Under a drone's nose hangs a camera unit with a two-part housing. This is its upper half, 200,000 a year.

Datum: the camera's tilt axis at mid-width, y rearward, z up; mm.

- The nose's underside is at z 14.6, with screw pilots at (±15.8, 14) and a lead window 27 x 13.5 centred on y 18.4.
- The lower half meets it at z 0. It has screw pilots at (±17.3, -6.8), and a screw comes up through it at (0, 27.4). Its two 3.2 mm holes at (±15.8, 14) let a driver up to the nose's screws.
- Camera head: barrel radius 9.3, 27.6 wide, on 6 mm trunnions that reach x ±18.5. A lug on each trunnion, 3 thick, 7.2 long, x 15.6 to 18.4, points rearward when the camera is level. Tilt must end at 45° down, when the lugs point up and back.
- A ribbon 6 wide runs rearward at x 5.4, between z 0 and 5.
- A video module, 28 x 12.6, centred on y 17.8, gives off 1 W; its plug reaches z 6.2.

The camera is turned by hand against 13 N mm, the friction of a foam pad 4 x 4, centred on x -1.2 and z -0.5, which the barrel squeezes against the housing's wall at y 10.2.

I split the bearings at the tilt axis, so the camera head is simply laid in and shut between the halves. This half carries the upper part of each eye, at 3.1 mm radius for 0.1 mm of play.

It is an ABS moulding with 0.9 mm walls and 1 degree of draft, open downward. Two cheeks reach forward beside the barrel, and a box behind them covers the video module. The flat roof screws to the nose, with a window that matches the one above for leads.

A rib in each cheek ends the tilt. Its lower edge is 5.6 mm above the axis at y 3.5, where the lug's upper face arrives at 45 degrees: 3.5 + 1.5 / cos 45°.

Screws go down through wells in the cheeks, and one comes up into a boss joined to the back wall. An 8 mm notch passes the ribbon. Two openings in the back wall, about 12 mm wide, let the module's heat out; they start at the parting face, so no slide is needed.

Two places would be far thicker than the 0.9 mm walls, and would sink and slow the moulding: a rear boss solid above its pilot, 3.2 mm across on a 2.6 mm web, and cheeks with plain round wells, 2.5 mm thick outboard of them and 1.6 mm inboard. So the boss is cored from the roof, 1.6 mm across at the core's foot and down to z 4.8, 1 mm above the pilot. That leaves 0.85 mm round the core. The web is 0.6 mm thick at the parting face. Above its seat each well is widened to reach from x 15.2 to 20.3, which leaves 1 mm beside it at the seat and 0.8 mm at the mouth, 1 mm behind it and at most 1.5 mm in front.

Between the boss and the back wall only 0.7 mm is free at the roof, and the wall's own 0.5 mm radius takes most of it. So the boss and its web have sharp roots, where the other ribs have 0.3 mm fillets.

CAD program (CadQuery, mm):

```python
"""Cradle top."""

import math
import cadquery as cq

WALL = 1.0
FLOOR = 1.2
COVER_WALL = 1.1
CRADLE_WALL = 0.9
DRAFT = 1.0
RIB_DRAFT = 0.6
SHUT_DRAFT = 3  # of a window's edges, where cavity and core shut on each other
INSIDE_R, ROOT_FILLET = 0.5, 0.3  # between walls, and at the foot of ribs and bosses
PLAY = 0.1
PILOT_D, PILOT_DEPTH, CLEAR_D, WELL_D = 1.1, 3.8, 1.6, 3.0
BOSS_D = 3.2
POST_D = 5.0
FRONT_Z = 32
RING_BOTTOM = 2.4
FRONT_FLOOR = FRONT_Z + RING_BOTTOM - PLAY
TILT_Z = 18.5
TILT_RANGE = 45
CHEEK_IN, CHEEK_OUT, CHEEK_R, CHEEK_EDGE = 14.2, 21.3, 9.8, (2.6, 2)
CHEEK_SCREW = (17.3, -6.8)
CRADLE_HALF = 18.7
CRADLE_FRONT = 10.2
CRADLE_BACK = 31
CRADLE_HEIGHT = FRONT_FLOOR - FLOOR - TILT_Z
CRADLE_SCREW_Y = 27.4
BOSS_CORE_D, BOSS_WEB = 1.6, 0.6  # the rear boss is cored from the roof, and a thin web joins it to the back wall
MOUNTS = [(x, 14) for x in (-15.8, 15.8)]
LEAD_WINDOW = (27, 13.5)
WINDOW_Y = 18.4
LENS_X = 5.4
TRUNNION_D = 6
STOP_LUG = (2.9, 7.2, 3)


def tan(degrees):
    return math.tan(math.radians(degrees))


def inset_outline(points, amounts):
    """Moves the sides of an outline inward, by one amount at each corner."""
    turn = math.copysign(1, sum(a[0] * b[1] - a[1] * b[0] for a, b in zip(points, points[1:] + points[:1])))
    moved = []
    for before, corner, after, amount in zip(points[-1:] + points, points, points[1:] + points[:1], amounts):
        a, b = ((cq.Vector(*q) - cq.Vector(*p)).normalized() for p, q in ((before, corner), (corner, after)))
        way = cq.Vector(-a.y - b.y, a.x + b.x) * (turn * amount / (1 + a.dot(b)))
        moved.append((corner[0] + way.x, corner[1] + way.y))
    return moved


def between(lower, z0, upper, z1):
    """The ruled solid between two level outlines."""
    wires = [cq.Wire.makePolygon([cq.Vector(x, y, z) for x, y in outline], close=True) for outline, z in ((lower, z0), (upper, z1))]
    return cq.Solid.makeLoft(wires, True)


def drafted(points, z0, z1, draft=RIB_DRAFT):
    """A prism that has this outline at z0 and narrows toward z1; a negative draft widens it."""
    return between(points, z0, inset_outline(points, [abs(z1 - z0) * tan(draft)] * len(points)), z1)


def rib(x0, x1, y0, y1, z0, z1, draft=RIB_DRAFT):
    return drafted([(x0, y0), (x1, y0), (x1, y1), (x0, y1)], z0, z1, draft)


def boss(at, d, z0, z1, draft=RIB_DRAFT):
    """A round boss or core pin that is d across at z0 and narrows toward z1; a negative draft widens it."""
    foot, way, length = cq.Vector(*at, z0), cq.Vector(0, 0, z1 - z0), abs(z1 - z0)
    if draft:
        return cq.Solid.makeCone(d / 2, d / 2 - length * tan(draft), length, foot, way)
    return cq.Solid.makeCylinder(d / 2, length, foot, way)


def cheek_wells():
    """Wells over the seats of the cheeks' screws, widened to core the cheeks. One corner is cut off, behind the cheek's chamfer."""
    y, r, near, far = CHEEK_SCREW[1], WELL_D / 2, CHEEK_IN + WALL, CHEEK_OUT - WALL
    outline = [(near, y - r), (far - r, y - r), (far, y), (far, y + r), (near, y + r)]
    return [drafted([(side * u, v) for u, v in outline], WALL, CHEEK_R, -RIB_DRAFT) for side in (-1, 1)]


def pilot(at, face, way):
    return boss(at, PILOT_D, face, face + way * PILOT_DEPTH, 0)


def rounded(part, r, where, hollow=False):
    """The part with a fillet on each sharp ridge, or each inside corner if hollow, whose middle lies where asked. A room's ridges are its piece's inside corners."""
    solid, edges = part.solids().val(), []
    for edge in solid.Edges():
        middle = edge.positionAt(0.5)
        if where(middle):
            faces = edge.ancestors(solid, "Face").Faces()
            first, second = (face.normalAt(middle).normalized() for face in (faces[0], faces[-1]))
            if math.degrees(first.getAngle(second)) > 30 and solid.isInside(middle + (first - second) * 0.01) == hollow:
                edges.append(edge)
    return part.newObject(edges).fillet(r)


def drum(half, r, edge, inset):
    """The upper half of a chamfered drum about X, with drafted ends."""
    half, r, cut = half - inset, r - inset, 1 - 0.25 * inset
    return (
        cq.Workplane("XY")
        .polyline([(-half, 0), (half, 0), (half, r - edge[1] * cut), (half - edge[0] * cut, r), (edge[0] * cut - half, r), (-half, r - edge[1] * cut)])
        .close()
        .revolve(180, (0, 0, 0), (1, 0, 0))
        .intersect(rib(0.01 - half, half - 0.01, -2 * r, 2 * r, 0, 2 * r, DRAFT))
    )


def cradle_skin(height, inset=0.0):
    """One half of the cradle, standing on its parting face; with an inset, the room inside."""
    skin = (
        cq.Workplane(obj=rib(inset - CRADLE_HALF, CRADLE_HALF - inset, inset - 1.5, CRADLE_BACK - inset, 0, height - inset, DRAFT))
        .union(drum(CHEEK_OUT, CHEEK_R, CHEEK_EDGE, inset))
        .cut(rib(-CHEEK_IN - inset, CHEEK_IN + inset, -20, CRADLE_FRONT + inset, 0, 20, -DRAFT))
    )
    if inset:
        return rounded(skin, INSIDE_R, lambda at: at.z > PLAY)
    return rounded(skin, INSIDE_R, lambda at: abs(at.y - CRADLE_FRONT) < WALL and abs(at.x) < CHEEK_IN + WALL, hollow=True)


def trunnion_eyes():
    return cq.Solid.makeCylinder(TRUNNION_D / 2 + PLAY, 2 * (CHEEK_IN + 1.5 * WALL), cq.Vector(-CHEEK_IN - 1.5 * WALL, 0, 0), cq.Vector(1, 0, 0))


def ribbon_notch():
    return rib(LENS_X - 4, LENS_X + 4, CRADLE_FRONT - 2, CRADLE_FRONT + 2, 0, 5, SHUT_DRAFT)


def cradle_vents(z):
    """Two outlets in the back wall for the video module's heat, from the parting face to this height."""
    return [rib(side * 4, side * (CRADLE_HALF - 2.5), CRADLE_BACK - 3, CRADLE_BACK + 2, 0, z, SHUT_DRAFT) for side in (-1, 1)]


def cheek_screws():
    return [(side * CHEEK_SCREW[0], CHEEK_SCREW[1]) for side in (-1, 1)]


def wall_boss(d, height):
    """The boss of the cradle's rear screw, joined to the back wall."""
    web = rib(-BOSS_WEB / 2, BOSS_WEB / 2, CRADLE_SCREW_Y, CRADLE_BACK, 0, height, -RIB_DRAFT)
    return cq.Workplane(obj=boss((0, CRADLE_SCREW_Y), d, 0, height, -RIB_DRAFT)).union(web)


stop_y = 3.5
stop_z = stop_y * tan(TILT_RANGE) + STOP_LUG[2] / 2 / math.cos(math.radians(TILT_RANGE))
room = cradle_skin(CRADLE_HEIGHT, CRADLE_WALL)
for side in (-1, 1):  # stops of the tilt, and bosses
    room = room.cut(rib(side * CHEEK_IN, side * CHEEK_OUT, stop_y - COVER_WALL, stop_y, stop_z, CRADLE_HEIGHT, -RIB_DRAFT))
    room = room.cut(rib(side * CHEEK_IN, side * CHEEK_OUT, -CHEEK_R - 1, CHEEK_SCREW[1] + POST_D / 2, 0, CHEEK_R, -RIB_DRAFT))
room = rounded(room, ROOT_FILLET, lambda at: at.z > PLAY)
room = room.cut(wall_boss(BOSS_D, CRADLE_HEIGHT))  # it stands too near the back wall for a fillet

cradle = cradle_skin(CRADLE_HEIGHT)
for side in (-1, 1):
    cradle = cradle.union(rib(side * (CRADLE_HALF - 2), side * (CRADLE_HALF - 0.2), -4, 0, CHEEK_R - 1.5, CRADLE_HEIGHT, DRAFT))
for tool in (room, trunnion_eyes(), ribbon_notch(), *cradle_vents(CRADLE_HEIGHT - 2.5), pilot((0, CRADLE_SCREW_Y), 0, 1)):
    cradle = cradle.cut(tool)
cradle = cradle.cut(boss((0, CRADLE_SCREW_Y), BOSS_CORE_D, PILOT_DEPTH + WALL, CRADLE_HEIGHT, -RIB_DRAFT))  # core of the rear boss
for tool in (*cheek_wells(), *(boss(at, CLEAR_D, 2 * WALL, 0, 0) for at in cheek_screws())):
    cradle = cradle.cut(tool)

roof = cq.Workplane("XY", origin=(0, 0, CRADLE_HEIGHT - WALL))
lead_window = roof.center(0, WINDOW_Y).rect(*LEAD_WINDOW).extrude(WALL).edges("|Z").fillet(2)
mount_holes = roof.pushPoints(MOUNTS).circle(CLEAR_D / 2).extrude(WALL, combine=False)
cradle = cradle.cut(lead_window).cut(mount_holes)

result = cradle
```
